Two pairs of arms cross in a scissor lift, and one shaft joins all four. The inner pair turns with it; the outer pair turns on it.

Distances are from the lift's centre plane and equal on both sides. Each inner arm occupies 80.6 to 90.6 and has a 20 mm bore. Each outer arm occupies 105.4 to 115.4, with a 15 mm bush whose flange begins at 104.4. Allow 0.4 mm of float at each side of the outer arm, and keep it from sliding off. The inner arms must end up exactly 161.2 mm apart.

With the lift folded, a fixed guard lies 16 mm below the shaft's axis.

A jammed deck loads each outer arm's bush with 3.2 kN, both in the same direction; a normal full load gives 2.2 kN. 800 a year.

The outer arms hang outside the inner ones, so the shaft works in bending. From bush to inner arm is 23.3 mm: 3.2 kN gives 75 N m, and a normal load 51 N m. The weakest place is the 19.4 mm grinding relief beside each seat, with 105 MPa when jammed. That suits C45.

Between the inner arms the shaft is 25 mm thick. Its shoulders set the 161.2 mm, and it clears the guard by 3.5 mm. The arms press onto 20.04 mm seats. Outside these the shaft drops to 19.9 mm, so each arm slides freely until it reaches its seat.

The 14.95 mm journals begin at shoulders 104 mm out and end at 115.8, which leaves 0.4 mm each side. An M6 thread in each end takes a screw and washer. It is turned from bright bar, one end at a time, and seats and journals are then ground.

The model, in FreeCAD:

```python
"""Centre shaft. It runs through both inner arms, which are pressed against its shoulders, and so carries the outer arms' overhung load in bending: 51 N m with a normal full load, 65 MPa at its seats."""

import FreeCAD as App
import Part
from FreeCAD import Vector
from math import radians, tan

RIGHT = 1
LEFT = -1
SIDES = (RIGHT, LEFT)
PITCH = {3: 0.5, 4: 0.7, 5: 0.8, 6: 1, 8: 1.25}
DRILL_POINT = 140
LEAD_IN = 0.5
PIN_RUN = 14.95
END_FLOAT = 0.4
PIN_RELIEF = (14.5, 1.1)  # lets the grinding wheel run out at the shoulder
BUSH_FLANGE = (23, 1)
SHAFT_D = 25
SHAFT_PRESS = 20.04
SHAFT_PASS = 19.9
SHAFT_NECK = 19.4
ARM_T = 10
CHEEK_X, CHEEK_T = 92, 12  # inner face and thickness of the lift's side plates and deck blocks, which stand between the inner and the outer arms
INNER_ARM_X, OUTER_ARM_X = CHEEK_X - END_FLOAT - BUSH_FLANGE[1] - ARM_T, CHEEK_X + CHEEK_T + END_FLOAT + BUSH_FLANGE[1]


def facing(point, way):
    """A place whose z points that way."""
    return App.Placement(Vector(*point), App.Rotation(Vector(0, 0, 1), Vector(*way)))


def turned(*profile):
    """A solid of revolution about z through the points (diameter, z)."""
    points = [Vector(d / 2, 0, z) for d, z in profile]
    face = Part.Face(Part.makePolygon(points + points[:1]))
    return face.revolve(Vector(0, 0, 0), Vector(0, 0, 1), 360)


def point_of(d):
    return d / 2 / tan(radians(DRILL_POINT / 2))


def tapped(m, depth):
    """A tapped hole down from the origin, drilled three pitches deeper."""
    core, drilled = m - PITCH[m], depth + 3 * PITCH[m]
    return turned((0, 0), (m, 0), (m, -depth), (core, -depth), (core, -drilled), (0, -drilled - point_of(core)))


ARM_ENDS = OUTER_ARM_X + ARM_T + END_FLOAT
JOURNAL_X = CHEEK_X + CHEEK_T  # the shoulder behind each outer arm's bush


def journal(start, end):
    """The outline of a shaft's end that runs in a bush, from the relief at its shoulder."""
    neck, relief = PIN_RELIEF
    return [(neck, start), (neck, start + relief), (PIN_RUN, start + relief), (PIN_RUN, end - LEAD_IN), (PIN_RUN - 2 * LEAD_IN, end)]


relief, past = INNER_ARM_X + PIN_RELIEF[1], INNER_ARM_X + ARM_T
half = [(SHAFT_D, INNER_ARM_X), (SHAFT_NECK, INNER_ARM_X), (SHAFT_NECK, relief), (SHAFT_PRESS, relief), (SHAFT_PRESS, past), (SHAFT_PASS, past + 0.5), (SHAFT_PASS, JOURNAL_X),
        *journal(JOURNAL_X, ARM_ENDS), (0, ARM_ENDS)]
shaft = turned(*[(d, -z) for d, z in half[::-1]], *half)
for way in SIDES:
    hole = tapped(6, 12)
    hole.Placement = facing((0, 0, way * ARM_ENDS), (0, 0, way))
    shaft = shaft.cut(hole)

result = shaft
Part.show(result)
```
